Close the end of a hollow water spindle, and keep a worm wheel from sliding off it. 40 a year.

Zero is the spindle's end face; depths run into the spindle. It is stainless 304, 100 mm outside. Its bore has an M86 × 1.5 thread to 14 mm deep, a relief to 18 mm, then a smooth 82.55 mm water bore. The wheel's hub slides on the outside, with a raised face from 100 to 108 mm across that ends 0.2 mm below the spindle's end. That play must remain: the wheel may not be clamped. A fixed lid lies 9.8 mm beyond the end face.

Water stands behind the plug at 12 bar, 16 bar on test. The space outside holds the greased gear and must stay dry. Service needs it out with a hand tool.

One turned piece does three jobs: thread, seal and collar. I choose aluminium 6061, because a fine stainless thread this large would tend to seize in a stainless spindle.

The collar is 110 mm across and 8 mm thick. It bottoms on the spindle's end and reaches over the hub's raised face, so the 0.2 mm of play stays. The lid is 1.8 mm away.

The seal sits beyond the thread, in the smooth bore, which keeps the thread dry. A pilot of 82.4 mm reaches 32 mm deep and carries a 2.5 mm O-ring, 25 mm in. Its groove is 78.5 mm at the root, so the ring is squeezed by 19%.

At 16 bar the water pushes with 1.6 × 5,352 mm² = 8.6 kN. Over 9 mm of thread that is about 7 MPa in shear. Two blind holes of 8.5 mm, 56 mm apart, take a face spanner.

The model, in build123d:

```python
"""Spindle plug. Closes the elevation spindle and retains its wheel; a face spanner turns it."""

import math
from build123d import *

SPINDLE_BORE = 82.55
SPINDLE_SHOULDER = 108
PLUG_GROOVE = (78.5, 3.3)
PLUG_THREAD = (86, 1.5, 14)
SPANNER_HOLE = 8.5
HIGH = (Align.CENTER, Align.CENTER, Align.MAX)
CUT = Mode.SUBTRACT


def sin(degrees):
    return math.sin(math.radians(degrees))


def cos(degrees):
    return math.cos(math.radians(degrees))


def ring(pcd, count, start=0):
    return [(pcd / 2 * cos(start + 360 * k / count), pcd / 2 * sin(start + 360 * k / count)) for k in range(count)]


def outline(points, plane=Plane.XY):
    """A sketch of one polygon, facing along the plane's normal."""
    turn = sum(a[0] * b[1] - a[1] * b[0] for a, b in zip(points, [*points[1:], points[0]]))
    with BuildSketch(plane) as sketch:
        Polygon(*(points if turn > 0 else points[::-1]), align=None)
    return sketch.sketch


def section(*points):
    """Half section of a turned piece from (diameter, z) corners; a third number chamfers that corner."""
    spots, cut = [Vector(p[0] / 2, p[1]) for p in points], []
    for k, (point, spot) in enumerate(zip(points, spots)):
        near = (spots[k - 1], spots[(k + 1) % len(spots)])
        cut += [spot + (other - spot).normalized() * point[2] for other in near] if len(point) > 2 else [spot]
    return outline([(p.X, p.Y) for p in cut], Plane.XZ)


def groove(d, root, z, width):
    """The four corners of a rectangular groove, for a section that runs upward."""
    return (d, z - width / 2), (root, z - width / 2), (root, z + width / 2), (d, z + width / 2)


def bore(d, depth, places):
    """Holes that start at each place and run down its z axis."""
    with Locations(*places):
        Cylinder(d / 2, depth, align=HIGH, mode=CUT)


(thread, _, depth), (root, width), pilot = PLUG_THREAD, PLUG_GROOVE, SPINDLE_BORE - 0.15
with BuildPart() as part:
    revolve(section((0, -depth - 18), (pilot, -depth - 18, 1), *groove(pilot, root, -depth - 11, width), (pilot, 1 - depth - 1.3), (thread, 1 - depth), (thread, -4),
                    (thread - 3, -4), (thread - 3, 0), (SPINDLE_SHOULDER + 2, 0), (SPINDLE_SHOULDER + 2, 8, 1), (0, 8)), Axis.Z)
    bore(SPANNER_HOLE, 10, [Pos(x, y, 8) for x, y in ring(56, 2)])

result = part.part
```
